Inner half of a slider that sits where two cuts of a hollow puzzle cross at 63.4°. Datum at the puzzle's middle, z out through the crossing.

Above it are the floors of four pieces, undersides at radius 35, starting 2.1 mm from each cut; 0.2 mm is the running gap. The outer half's stem ends at radius 34.3. The end is a rhombus with sides 1.85 mm from the cuts, rounded corners and a 1.45 mm hole on the axis. Assume 105 N pulling the halves apart. Neighbouring feet end 5.6 mm from the cuts.

It must also engage a locating shell that fills radius 28.2 to 31.2. The shell has conical eyes, 7.9 mm across if extended to z = 32, narrowing inward at 22° a side. Three feet in each puzzle are fixed in eyes, and the others pass along the shell's edges. Nothing may reach inside radius 28.2. We use 300,000 a year, from moulds without slides.

The eye fixes the stud: 7.8 mm across at z = 32, with the same 22° taper, so it centres itself with 0.05 mm a side for cement. It stops at z = 29.2, inside the shell's thickness. Every foot has the stud, so one mould serves all of them.

The fastener has to pass through that stud. A 1.7 × 6 mm thread-forming screw goes up a 3.5 mm counterbore to a seat at z = 33.3. The stud's wall is then still 1 mm at its tip, and 1 mm of plastic lies between the screw's head and the stem. With 5 mm of thread in the stem, 105 N gives 3.9 MPa.

The plate is a rhombus from radius 32 to 34.8, with sides 4.6 mm from the cuts. It bears under all four floors and clears the next feet by 1 mm. A recess 0.5 mm deep keys it to the stem.

I mould it in PC. Stud, counterbore and recess all open along z.

CAD program (CadQuery, mm):

```python
"""Crossing foot."""

import math
import cadquery as cq

NEXT_FACE = math.atan(2)
CROSSING = NEXT_FACE / 2  # half the angle at which the two cuts cross
PLAY = 0.2
DRAFT = 0.5
STEM_SIDE = 1.9
RAIL_FRONT = STEM_SIDE + PLAY
RAIL_BACK = RAIL_FRONT + 1.1
HOOK_FRONT = RAIL_BACK + PLAY
SLIDER_SIDE = HOOK_FRONT + 1.2
SHARP_ROUND, BLUNT_ROUND = 0.5, 1.8  # on acute and on obtuse corners
POST_ROUND = 1.1  # on the plate's obtuse corners
CAVITY, FOOT_TOP = 32, 34.8
RAIL_TOP = 39.5
HEAD_UNDER = RAIL_TOP + PLAY
STEM_ROUND = 1
KEY_DEPTH = 0.5
SEAT_WALL = 1
KEY_FIT = 0.05
STEM_ROOT, STEM_END = HEAD_UNDER + 0.5, FOOT_TOP - KEY_DEPTH
SCREW_SEAT = STEM_END - SEAT_WALL
CLEARANCE = 2
COUNTERBORE = 3.5
STUD_D, STUD_TIP, STUD_TAPER = 7.8, 29.2, 22


def ball(radius):
    """A sphere about the puzzle's middle, its seam turned away from the piece."""
    return cq.Workplane().sphere(radius).rotate((0, 0, 0), (0, 1, 0), 90)


def rhombus(side, sharp, blunt):
    """Where two tracks overlap, out to a distance side from both cuts."""
    x, y = side / math.sin(CROSSING), side / math.cos(CROSSING)
    return (
        cq.Sketch()
        .polygon([(x, 0), (0, y), (-x, 0), (0, -y), (x, 0)])
        .vertices("<Y or >Y")
        .fillet(blunt)
        .reset()
        .vertices("<X or >X")
        .fillet(sharp)
        .reset()
    )


def prism(outline, start, end):
    """An outline extruded from one height to another, narrowing as it goes."""
    return (
        cq.Workplane(origin=(0, 0, start))
        .placeSketch(outline)
        .extrude(end - start, taper=DRAFT)
    )


def crossing_plate(under, top):
    return (
        prism(rhombus(SLIDER_SIDE, SHARP_ROUND, POST_ROUND), top, under - 3)
        .intersect(ball(top))
        .cut(ball(under))
    )


def crossing_stem(over=0):
    return prism(rhombus(STEM_SIDE + over, STEM_ROUND + over, BLUNT_ROUND + over), STEM_ROOT, STEM_END)


def stud():
    return (
        cq.Workplane(origin=(0, 0, CAVITY))
        .circle(STUD_D / 2)
        .extrude(STUD_TIP - CAVITY, taper=STUD_TAPER)
    )


# A slider's inner half, keyed to the end of the stem.
result = (
    crossing_plate(CAVITY, FOOT_TOP)
    .union(stud())
    .cut(crossing_stem(KEY_FIT))
    .faces("<Z")
    .workplane()
    .cboreHole(CLEARANCE, COUNTERBORE, SCREW_SEAT - STUD_TIP)
)
```
